- Seat for the worm reducer that turns a welding table. It lies under a 20 mm plate of the welded cradle. One per machine, 150 a year.
- Above: a round ear of that plate, 135 mm in radius, with a 70 mm hole for the shaft.
- Below: the reducer's flange, 246 mm across, with a 180 mm spigot 4 mm high and M12 threads on a 215 mm circle, every 45° from 22.5°. Its face must lie 20 mm below the plate.
- Screws come from above. Those at 292.5° and 337.5° would be hidden under the table gear, so six remain.
- The reducer's axis must stand 363 mm from the spindle's and parallel to it, or the gears mesh badly.
- Load: at the drive's peak of 6,150 N m, the pinion is pushed with 6,150 / 0.288 / cos 20° = 22.7 kN, 83 mm above the flange's face.

The reducer needs a flat, square seat, and a plate that has just been welded offers none. A separate ring gives metal to machine without thinning the plate.

I cut the ring from S235 on the laser and weld it under the ear. After stress relief it is faced, bored and drilled in the same setting as the spindle's lower bearing seat. The 363 mm between the axes then depends on the machine tool, not on the welds.

The outside is 250 mm: 2 mm more than the flange all round, and 10 mm less than the ear, which leaves a ledge for the weld. The 180 mm bore goes right through and centres the reducer, so the spigot takes the 22.7 kN sideways, while the screws resist tipping and turning.

Six 13.5 mm holes lie midway across the ring, with 10.75 mm of steel inside and outside. At 20 mm thick, the pad also doubles the ear.

The model, in build123d:

```python
"""Drive pad. Takes the side flange and spigot of the worm box 130"""

from collections import namedtuple
from math import cos, radians, sin
from build123d import *

WormBox = namedtuple("WormBox", "a l foot top w wall along across hole bore hub hub_l flange face spigot circle thread first wheel worm")
BOX_130 = WormBox(130, 292, 147.5, 187.5, 155, 15.5, 200, 120, 16, 45, 70, 170, 246, 81, 180, 215, 12, 22.5, 104, 25.5)
DRIVE_PAD_T = 20
M12_CLEAR = 13.5
ON, UNDER = (Align.CENTER, Align.CENTER, Align.MIN), (Align.CENTER, Align.CENTER, Align.MAX)


def polar(r, angle):
    return r * cos(radians(angle)), r * sin(radians(angle))


def circle_of(d, count, start=0):
    return [polar(d / 2, start + 360 * k / count) for k in range(count)]


def rod(d, start, end, plane=Plane.XY, at=(0, 0), mode=Mode.ADD):
    """A cylinder along the plane's normal."""
    with Locations(Location(plane) * Pos(*at, min(start, end))):
        Cylinder(d / 2, abs(end - start), align=ON, mode=mode)


def drill(face, places, d, depth):
    """Holes into a face."""
    with Locations(*[Location(face) * Pos(*place) for place in places]):
        Cylinder(d / 2, depth, align=UNDER, mode=Mode.SUBTRACT)


FLANGE_BOLTS = circle_of(BOX_130.circle, 8, BOX_130.first)[:6]  # the last two would lie under the table gear, out of a key's reach

with BuildPart() as pad:
    rod(BOX_130.flange + 4, -DRIVE_PAD_T, 0)
    drill(Plane.XY, [(0, 0)], BOX_130.spigot, DRIVE_PAD_T)
    drill(Plane.XY, FLANGE_BOLTS, M12_CLEAR, DRIVE_PAD_T)

result = pad.part
```
